When our crawler sticks in a pipe it is dragged out by its cable, with 150 N. The cable's socket sits in the plastic tail wall, and that wall should not carry the pull on a small nut alone. Design the piece that spreads it. Quantity: 1,000 a year, inside a sealed hull.

Datum: midway between two round bosses on the floor, at the floor. The bosses are 6.5 mm thick and 13 mm apart across the vehicle. A third boss, as thick, stands on the middle line 9.5 mm ahead of the datum. The wall's inner face stands 11.7 mm behind the datum at the floor, and leans back by 1°. The socket's axis is 23.2 mm above the floor. Its thread is M12, and its nut, 14 mm across flats, is tightened from inside.

An axle frame lies over the bosses, 5 mm above the floor. Another nut sits 18.3 mm to the side and 12.5 mm above the socket's axis, and needs room for a socket spanner. So does a smaller one, 11 mm across flats, which sits 15.5 mm to the other side at the same height.

The piece has to join a hole in an upright wall to two points on the floor, so it is an angle: laser-cut from 1.5 mm stainless 304 and bent once.

Alone it could not take the load. 150 N at about 22 mm above the foot would put some 440 MPa into an upright 20 mm wide, well beyond the yield of 304. It therefore lies flat on the wall under the nut. There it spreads the pull over roughly 190 mm² round the hole, which is about 0.8 MPa in the plastic. The wall carries the whole pull until it has given by 0.1 mm, the play of the foot's holes round the bosses; only then does the foot pass a share down to them.

The foot is 26 mm wide, with two 6.7 mm holes that drop over the two bosses, and it ends 0.25 mm short of the third. The part is bent square and leans back with the wall, which lifts the foot's front edge 0.3 mm off the floor. At 1.5 mm the foot leaves room below the axle frame, which also keeps it from lifting off.

The upright's hole is 12.5 mm, to forgive small errors of the bend. Its top is rounded, clear of the spanners on both neighbouring nuts: it stays 11.8 mm from the middle of the larger and 9.5 mm from that of the smaller.

CAD program (OpenSCAD, mm):

```openscad
// Tether anchor. The origin lies on the foot's underside, midway between its holes and 0.2 mm above the brief's datum; y points to the wall, and in place the part leans back with the wall by 1 degree.

$fn = 96;
eps = 0.1;

DRAFT = 1;
SHEET = 1.5;   // the sheet's thickness
BEND_R = 1.5;  // the radius inside its bend
BODY_L = 180;
CLEARANCE = 16;
TUB_H = 47;
WALL = 3;
TAIL_PAD_T = 9;
WHEELBASE = 124;
FRAME_SCREWS = [[-6.5, -6.5], [6.5, -6.5], [0, 3]];
SOCKET_Z = 42;
PANEL_HOLE = 12.1;
ANCHOR_W = 20;
ANCHOR_FOOT_W = 26;
ANCHOR_TOE = 6;
ANCHOR_HOLE = 6.7;

function lean(height, angle = DRAFT) = height * tan(angle);

// The corners of the right side, from below, and their mirror images.
function both_sides(corners) = concat(
    corners,
    [for (i = [len(corners) - 1 : -1 : 0]) [-corners[i][0], corners[i][1], corners[i][2]]]
);

function xy(c) = [c[0], c[1]];
function unit(v) = v / norm(v);

// The arc of radius r that rounds corner b between its neighbours a and c.
function arc(a, b, c, r) =
    let (
        u = unit(b - a),
        v = unit(c - b),
        turn = atan2(u[0] * v[1] - u[1] * v[0], u * v),
        side = sign(turn),
        start = b - u * r * tan(abs(turn) / 2),
        centre = start + side * r * [-u[1], u[0]],
        from = atan2(start[1] - centre[1], start[0] - centre[0]),
        steps = ceil($fn * abs(turn) / 360)
    )
    [for (i = [0 : steps]) centre + r * [cos(from + turn * i / steps), sin(from + turn * i / steps)]];

// A polygon through (x, y, corner radius).
module outline(corners) {
    n = len(corners);
    polygon([
        for (i = [0 : n - 1])
            let (b = corners[i])
            each b[2] > 0
                ? arc(xy(corners[(i + n - 1) % n]), xy(b), xy(corners[(i + 1) % n]), b[2])
                : [xy(b)]
    ]);
}

// A sketch in y and z, run along x to both sides.
module across(width) {
    rotate([90, 0, 90])
        linear_extrude(height = width, center = true)
            children();
}

ANCHOR_BOSSES = [for (i = [0, 1]) [FRAME_SCREWS[i][0], 0]];
// its foot lies under the rear frame, over two of the floor bosses
ANCHOR = [WHEELBASE / 2 - FRAME_SCREWS[0][1], CLEARANCE + WALL + 0.2];

// The socket's axis in the middle of the anchor's upright, as y and z from the holes in its foot.
function anchor_eye() =
    let (
        depth = TAIL_PAD_T + SHEET / 2,
        wall = [BODY_L / 2 - lean(CLEARANCE + TUB_H - SOCKET_Z), SOCKET_Z],
        p = wall - depth * [cos(DRAFT), -sin(DRAFT)] - ANCHOR
    )
    [p[0] * cos(DRAFT) - p[1] * sin(DRAFT), p[0] * sin(DRAFT) + p[1] * cos(DRAFT)];

// The foot with its two holes, and behind it the strip that is bent up.
module anchor_plan(length) {
    difference() {
        outline(both_sides([
            [ANCHOR_FOOT_W / 2, -ANCHOR_TOE, 4],
            [ANCHOR_FOOT_W / 2, ANCHOR_TOE - 2, 2],
            [ANCHOR_W / 2, ANCHOR_TOE + 1, 1],
            [ANCHOR_W / 2, length, 0]
        ]));
        for (at = ANCHOR_BOSSES)
            translate(at) circle(d = ANCHOR_HOLE);
    }
}

eye = anchor_eye();
y = eye[0];
z = eye[1];
tip = z + ANCHOR_W / 2;
tip_r = ANCHOR_W / 2 - 1;

// The bent sheet from the side, in y and z.
module anchor_section() {
    outline([
        [-ANCHOR_TOE - eps, 0, 0],
        [y + SHEET / 2, 0, BEND_R + SHEET],
        [y + SHEET / 2, tip, 0],
        [y - SHEET / 2, tip, 0],
        [y - SHEET / 2, SHEET, BEND_R],
        [-ANCHOR_TOE - eps, SHEET, 0]
    ]);
}

// What is cut from the upright, in x and z: the socket's hole and the corners of the tip.
module upright_cuts() {
    translate([0, z]) circle(d = PANEL_HOLE + 0.4);
    for (side = [0, 1])
        mirror([side, 0])
            translate([ANCHOR_W / 2 - tip_r, tip - tip_r])
                difference() {
                    square(tip_r + eps);
                    circle(r = tip_r);
                }
}

difference() {
    intersection() {
        across(ANCHOR_FOOT_W + 2 * eps) anchor_section();
        translate([0, 0, -eps])
            linear_extrude(height = tip + 2 * eps)
                anchor_plan(y + SHEET);
    }
    translate([0, y + SHEET, 0])
        rotate([90, 0, 0])
            linear_extrude(height = 2 * SHEET)
                upright_cuts();
}
```
